- Carries a laser scanner level above a robot's deck, plus two pillars for a cover behind it. Positions are from the scanner's axis, y forward.
- Scanner: 60 x 60 mm base, 0.22 kg, with M3 threads 7 mm deep in its underside at (±20, ±20).
- Deck: three 10 mm tall pillars with M3 threads at (±40, 17) and (0, -43).
- Cover pillars: M3 studs, 6 mm long, at (±23, -88), standing upward.
- Ahead, a curved wall of 229 mm radius, centred 188 mm behind the scanner's axis, limits the room.
- The scanner reads out to 25 m, so it must sit flat.
- Indoors; 3,000 a year.

The scanner's threads face down, and once it stands on the deck nobody can reach them. So it gets its own plate: it is screwed on from below at the bench, and the unit then drops onto the three pillars. Their screws lie outside the scanner's base and are driven from above. Three supports cannot rock.

A flat 3 mm aluminium sheet does the job, laser-cut with no bends to disturb its flatness. M3 x 8 screws reach 5 mm into the scanner's 7 mm threads. Three millimetres also gives six turns of M3 thread for the cover pillars, whose studs end 7 mm above the deck.

The outline is 96 mm wide at the scanner, to take in the outer supports, and narrows to 60 mm just behind the cover pillars. Its front corners stay about 10 mm inside the curved wall. The sheet needs no plating indoors, only tumbling.

The part in OpenSCAD (millimetres):

```openscad
// Lidar plate. The origin lies on the floor, under the centre of the curved wall; the scanner's axis stands at y = 188.

$fn = 96;

DECK_TOP = 193;
CLEAR_M3 = 3.4;
SHEET = 3;
STANDOFF = 10;
LIDAR_Y = 188;
LIDAR_Z = DECK_TOP + STANDOFF + SHEET;
LIDAR_FEET = [[40, 205], [-40, 205], [0, 145]];
LIDAR_HOLES = [for (x = [-20, 20], y = [-20, 20]) [x, y]];
COVER_FEET = [[23, 100], [-23, 100]];
CORNER_R = 6;
eps = 0.01;

// The corners of an outline's right half, then those of its left.
function both_sides(half) = concat(
    half,
    [for (i = [len(half) - 1 : -1 : 0]) if (half[i][0] != 0) [-half[i][0], half[i][1]]]
);

module outline() {
    offset(r = CORNER_R)
        offset(delta = -CORNER_R)
            polygon(both_sides([[30, COVER_FEET[0][1] - 7], [48, 175], [48, 214]]));
}

module holes(d, places) {
    for (p = places)
        translate([p[0], p[1], -eps])
            cylinder(d = d, h = SHEET + 2 * eps);
}

module plate() {
    difference() {
        linear_extrude(height = SHEET)
            outline();
        holes(CLEAR_M3, LIDAR_FEET);
        translate([0, LIDAR_Y, 0])
            holes(CLEAR_M3, LIDAR_HOLES);
        holes(3, COVER_FEET);
    }
}

translate([0, 0, LIDAR_Z - SHEET])
    plate();
```
